A line worker shuts a drop-out fuse from the ground by thrusting on its top fitting with a hooked stick. Design that fitting. Heights are from the fuse tube's top end.

- Tube: 28 mm outside, with a ring groove 1 mm deep, 13.5 mm down. The fitting must never slide off.
- Fuse link: 10 mm sheath and 19 mm button, seated 23.5 mm up. A cap with an M24 × 1.5 thread clamps the button, its lower edge 12 mm up.
- Stop bar: 5 mm thick, its face 17 mm behind the tube's axis and its lower end 6 mm down. The shut fitting rests on that face.
- Side guides: 36.8 mm apart.
- Gas blast kicks the tube upward. The hinge stops it after 0.6 mm, and this fitting must provide a second stop.
- Stick: an opening of at least 25 mm, taking 200 N square to the tube.
- Decades outdoors.
- 20,000 a year.

Socket, pull ring, pin bosses and recoil stop would be several joined pieces, so they are one investment casting. Aluminium bronze stands decades of weather uncoated. Only the neck and the pin holes are machined.

The 34 mm body leaves 2.85 mm of wall round a 28.3 mm socket and passes the guides with 1.4 mm a side. Glue holds the tube. Two 4 mm pins also cross the socket, lying in the tube's groove, so the fitting stays on if the glue fails. They run so near the surface that 9 mm bosses are needed to enclose them.

The ring is 32.5 mm inside, of 5.5 mm section. Even as a free ring it would see 200 × 19 / π / 16.3 mm³, about 74 MPa. A web ties it to the body.

The neck has a 13 mm bore for the sheath, and its top seats the button. The collar stops 2.5 mm below the cap, so the cap tightens on the button and not on the collar.

A shoulder 2.5 mm under the stop bar catches recoil only after the hinge has.

The model, in CadQuery:

```python
"""Top ferrule. z = 0 is its lower edge, 27 mm below the tube's top end; x points from the tube's axis to the ring.

Only TUBE_Z and TOP_FERRULE_Z count from elsewhere, the middle of the fuse's insulator.
"""

import math

import cadquery as cq

PIN_D = 4
PIN_L = 24
PIN_OFFSET = 15
PIN_BOSS_D = 9
REAR_BOSS_L = 28
FERRULE_D = 34
SOCKET_D = 28.3
BEAD = 0.6
BORE_D = 13
TUBE_Z = -188
TUBE_L = 320
TOP_FERRULE_Z, TOP_FERRULE_H, TOP_PIN_H = 105, 30, 13.5
SOCKET_L = TUBE_Z + TUBE_L - TOP_FERRULE_Z
COLLAR_D, COLLAR_H = 27, 36.5
NECK_D = 24
NECK_H = 50.5
RELIEF_D = 21.8
RELIEF_L = 3
RECOIL_X, RECOIL_W = 21, 16  # a shoulder under the stop bar's end shares heavy recoil with the hinge
RING_X, RING_D, RING_WIRE, RING_WEB, RING_RIB = 50.5, 38, 5.5, 4.5, 6.5


def rounded(corners):
    """A sketch from corners (u, v) or (u, v, radius)."""
    points = [c[:2] for c in corners]
    outline = cq.Sketch().polygon(points + points[:1])
    for u, v, radius in [c for c in corners if c[2:]]:
        outline.reset().vertices(cq.selectors.NearestToPointSelector((u, v, 0))).fillet(radius)
    return outline.reset()


r = FERRULE_D / 2
ferrule = (
    cq.Workplane("XZ")
    .placeSketch(rounded([(0, 0), (r + BEAD, 0, 0.5), (r + BEAD, 3), (r, 4), (r, TOP_FERRULE_H, 3), (COLLAR_D / 2, COLLAR_H), (NECK_D / 2, COLLAR_H), (NECK_D / 2, NECK_H), (0, NECK_H)]))
    .revolve(360, (0, 0, 0), (0, 1, 0))
    .faces(">Z").edges().chamfer(1)
)

# the ring's seam lies on its inside, clear of the web
ring = (
    cq.Workplane(cq.Plane(origin=(RING_X + RING_D / 2, 0, 0), xDir=(-1, 0, 0), normal=(0, 0, 1)))
    .circle(RING_WIRE / 2)
    .revolve(360, (RING_D / 2, 0, 0), (RING_D / 2, 1, 0))
)

# web from the body to the ring
web = (
    cq.Workplane("XZ")
    .placeSketch(
        rounded([(r - 2, 2), (RING_X - RING_D / 2, 2), (RING_X - 10, 12), (RING_X - 13, 15), (RING_X - 15, 19, 4), (r - 2, TOP_FERRULE_H + 2)])
        .push([(RING_X, 0)])
        .circle(RING_D / 2, mode="s")
        .reset()
    )
    .extrude(RING_WEB / 2, both=True)
)

# rib on the web's front edge
rib = (
    cq.Workplane("XZ")
    .center(RING_X - 17, 10.5)
    .slot2D(2 * math.hypot(1.5, 5.5) + 3.5, 3.5, math.degrees(math.atan2(5.5, 1.5)))
    .extrude(RING_RIB / 2, both=True)
)

ferrule = ferrule.union(web).union(rib)

for x, length in zip((-PIN_OFFSET, PIN_OFFSET), (REAR_BOSS_L, PIN_L)):
    boss = cq.Workplane("XZ").center(x, TOP_PIN_H).circle(PIN_BOSS_D / 2).extrude(length / 2, both=True)
    ferrule = ferrule.union(boss)

# recoil shoulder
top = TOP_PIN_H + PIN_BOSS_D / 2 + 0.5
shoulder = (
    cq.Workplane("XZ")
    .placeSketch(rounded([(-PIN_OFFSET, top), (-RECOIL_X, top, 0.8), (-RECOIL_X, TOP_PIN_H, 3), (-PIN_OFFSET, top - PIN_BOSS_D - 2)]))
    .extrude(RECOIL_W / 2, both=True)
)

socket = cq.Workplane("XY").circle(SOCKET_D / 2).extrude(SOCKET_L).faces(">Z").edges().fillet(0.5)

# thread relief
relief = (
    cq.Workplane("XY", origin=(0, 0, COLLAR_H))
    .circle(RELIEF_D / 2 + NECK_D)
    .circle(RELIEF_D / 2)
    .extrude(RELIEF_L)
)

bore = cq.Workplane("XY").circle(BORE_D / 2).extrude(NECK_H + 1)

# the two pins that pass the ferrule, tangent to the floor of the tube's groove
pins = (
    cq.Workplane("XZ")
    .pushPoints([(-PIN_OFFSET, TOP_PIN_H), (PIN_OFFSET, TOP_PIN_H)])
    .circle(PIN_D / 2)
    .extrude(REAR_BOSS_L, both=True)
)

ferrule = ferrule.union(shoulder).cut(socket).cut(relief).cut(bore).cut(pins)

result = ferrule.union(ring, clean=False)
```
